This is the left wall of a cargo drone's inner frame, its inner face 60 mm from the centre plane, with 100 mm wide batteries lifting out beside it; y runs aft from midships, z up from the deck. It meets deck rivets (x 50.5, y ±70, ±288), M4 gear bolts (x 50.5, y ±166, ±204), top-plate screws (x 70.5, y ±140, ±330, z 224.8), battery straps (x 51.7, y ±122, ±246), a 25 mm wing sleeve (y 0, z 196), an M5 wing screw (28, 194.5), and 4 mm rivets from arm boxes (y ±290, ±314, ±338; z 63, 110 front, 158, 205 rear), battery stops (y ±62, −262, z 84, 100; y 262, z 62, 78) and a shelf (y 295, 329, z 85). Each arm box brings 214 N and 88 N m; cables cross and run outside, the hull lies at x 86 and rises aft to z 40 at y 352, and 100 are needed yearly.

The wall has to join everything and still leave the top open for the batteries. I fold it as a Z from 1.52 mm 5052-H32, which takes a bend radius of one thickness. The foot turns inward under the deck rivets. The brim turns outward to x 79, so nothing hangs over the batteries and the top plate still gets its screws.

The arm boxes set the load. Their two rivet rows are 47 mm apart, so 88 N m puts 88 / 0.047 / 3 = 0.6 kN on each rivet. That is about 100 MPa of bearing in the sheet, which it carries.

Fifteen windows with 10 mm corners take out weight, and the middle ones let the power cables cross. Pairs of small slots hold cable ties for the looms outside. Both lower ends are cut back from y ±300, and the rear cut clears the rising hull. The laser cuts every hole in the flat blank, so the positions need no drilling jig.

CAD program (CadQuery, mm):

```python
"""Left side frame."""

import math
import cadquery as cq

SIDES = (1, -1)
GLUE = 0.1
CLEAR = {3: 3.4, 4: 4.5, 5: 5.5}
CLINCH_HOLE = {3: 4.2, 4: 5.4, 5: 6.4}
RIVET_HOLE = 4.1
ARM_SWEEP = 30
ROTOR_X = 625
ROTOR_Y = 725
ARM_Z = {-1: 100, 1: 195}  # front, rear
ARM_CROSS = ROTOR_Y - ROTOR_X * math.tan(math.radians(ARM_SWEEP))
SPLIT_Z = 226
FRAME_T, FRAME_X, FRAME_END, FRAME_FOOT, FRAME_HEEL, FRAME_BRIM = 1.52, 60, 352, 42, 300, 79
TOP_T = 1.21
FRAME_TOP = SPLIT_Z - TOP_T
BEAM_Y = 185
FOOT_X, FOOT_RIVET_YS, BEAM_BOLT_Y = 50.5, (-288, -70, 70, 288), 19
TOP_SCREW_X, TOP_SCREW_YS = 70.5, (-330, -140, 140, 330)
POWER_WINDOW = (0, 54, 92, 40)
WINDOW_R = 10
FRAME_WINDOWS = [POWER_WINDOW, (0, 131, 84, 36), (-312, 155, 56, 44), (312, 118, 56, 34),
                 *((way * y, z, length, 66) for y, length in ((116, 86), (216, 74)) for way in SIDES for z in (52, 132)),
                 (-222, 196, 86, 26), (-116, 196, 86, 26), (222, 196, 86, 26)]
SHELF_Z = 98
SHELF_Y = 312
SHELF_RIVET = (17, 13)
POWER_LEAD = 4
LOOM_Z = 56.5
LOOM_PITCH = 4.5
LOOM_CLIMB = 73
TIE_SLOT = (5.4, 2)
TIE_SPOTS = [(-272, LOOM_Z), (-60, LOOM_Z), (60, LOOM_Z), (272, LOOM_Z + LOOM_CLIMB)]
TIE_LOOP = (-POWER_LEAD / 2 - 0.2, 3 * LOOM_PITCH + POWER_LEAD / 2 + 0.2)
PLATE_T = 2.66
PLATE_RIVETS = (-74, -50, -26)
LIP_RIVET = 15
BLOCK_H = 44
WING_Z = 196
INCIDENCE = 3
SPAR_Z = 4.6
SPAR_D = 25
LOCK_Y = 28
PACK = (100, 220, 140)
PACK_Y = 162
STRAP_YS = (122, 246)
STRAP_SLOT = (3.6, 27)
STOP_PAD = (92, 30, 2)
STOP_PLAY = 0.5
STOP_RIVET = 8
STOP_ZS = (92, 92, 92, 70)
WING = cq.Location((0, 0, WING_Z)) * cq.Location((0, 0, 0), (1, 0, 0), -INCIDENCE) * cq.Location((0, 0, -SPAR_Z))


def in_body(y, z):
    """Where a point of the wing's section lies on the side of the fuselage."""
    return (WING * cq.Location((0, y, z))).toTuple()[0][1:]


def holes(plane, points, d):
    """Cutters for round holes that start on this plane."""
    return cq.Workplane(plane).pushPoints(points).circle(d / 2).extrude(SPLIT_Z)


def windows(plane, points, length, height, radius):
    """Cutters for rounded rectangular openings that start on this plane."""
    along = {"XY": "|Z", "YZ": "|X"}[plane]
    return cq.Workplane(plane).pushPoints(points).rect(length, height).extrude(SPLIT_Z).edges(along).fillet(radius)


STRAP_SLOTS = [(PACK[0] / 2 + STRAP_SLOT[0] / 2 - GLUE, way * y) for y in STRAP_YS for way in SIDES]
FOOT_RIVETS = [(FOOT_X, y) for y in FOOT_RIVET_YS]
BEAM_BOLTS = [(FOOT_X, end * BEAM_Y + way * BEAM_BOLT_Y) for end in SIDES for way in SIDES]


def plate_top(end, level):
    """The upper face of an arm plate: level 1 above the root blocks, -1 below them."""
    return ARM_Z[end] + level * BLOCK_H / 2 + PLATE_T * (level > 0)


PACK_STOPS = [(y - way * (PACK[1] / 2 + STOP_PLAY + STOP_PAD[2] + PLATE_T), way, z)
              for (y, way), z in zip(((y, way) for y in (-PACK_Y, PACK_Y) for way in SIDES), STOP_ZS)]
PLATE_RIVET_SPOTS = [*((end * (ARM_CROSS + out), plate_top(end, level) - LIP_RIVET) for end in (-1, 1) for level in SIDES for out in PLATE_RIVETS),
                     *((y + way * LIP_RIVET, z + up * STOP_RIVET) for y, way, z in PACK_STOPS for up in SIDES)]
SHELF_RIVET_SPOTS = [(SHELF_Y + way * SHELF_RIVET[0], SHELF_Z - SHELF_RIVET[1]) for way in SIDES]


def make_left_side_frame():
    near = cq.selectors.NearestToPointSelector
    web = FRAME_X + FRAME_T
    frame = (
        cq.Workplane("XZ")
        .polyline([(FRAME_FOOT, 0), (web, 0), (web, FRAME_TOP - FRAME_T), (FRAME_BRIM, FRAME_TOP - FRAME_T),
                   (FRAME_BRIM, FRAME_TOP), (FRAME_X, FRAME_TOP), (FRAME_X, FRAME_T), (FRAME_FOOT, FRAME_T)])
        .close()
        .extrude(FRAME_END, both=True)
        .edges(near((web, 0, 0)) + near((FRAME_X, 0, FRAME_TOP)))
        .fillet(2 * FRAME_T)
        .edges(near((FRAME_X, 0, FRAME_T)) + near((web, 0, FRAME_TOP - FRAME_T)))
        .fillet(FRAME_T)
    )

    for way in SIDES:
        heel = [(way * y, z) for y, z in ((FRAME_HEEL, -1), (FRAME_END + 1, -1), (FRAME_END + 1, 48 + 16 * (way > 0)), (FRAME_HEEL, 6))]
        frame = frame.cut(cq.Workplane("YZ").polyline(heel).close().extrude(SPLIT_Z))
    for y, z, length, height in FRAME_WINDOWS:
        frame = frame.cut(windows("YZ", [(y, z)], length, height, WINDOW_R))
    tie_slots = [(y, z + edge + way * TIE_SLOT[1] / 2) for y, z in TIE_SPOTS for edge, way in zip(TIE_LOOP, (-1, 1))]
    frame = (
        frame.cut(windows("YZ", tie_slots, *TIE_SLOT, 0.3))
        .cut(holes("YZ", PLATE_RIVET_SPOTS + SHELF_RIVET_SPOTS, RIVET_HOLE))
        .cut(holes("YZ", [in_body(LOCK_Y, SPAR_Z)], CLEAR[5]))
        .cut(holes("YZ", [in_body(0, SPAR_Z)], SPAR_D + 0.2))
    )

    return (
        frame.cut(holes("XY", FOOT_RIVETS, RIVET_HOLE))
        .cut(holes("XY", BEAM_BOLTS, CLEAR[4]))
        .cut(holes("XY", [(TOP_SCREW_X, y) for y in TOP_SCREW_YS], CLINCH_HOLE[4]))
        .cut(windows("XY", STRAP_SLOTS, *STRAP_SLOT, 0.8))
    )


result = make_left_side_frame()
```
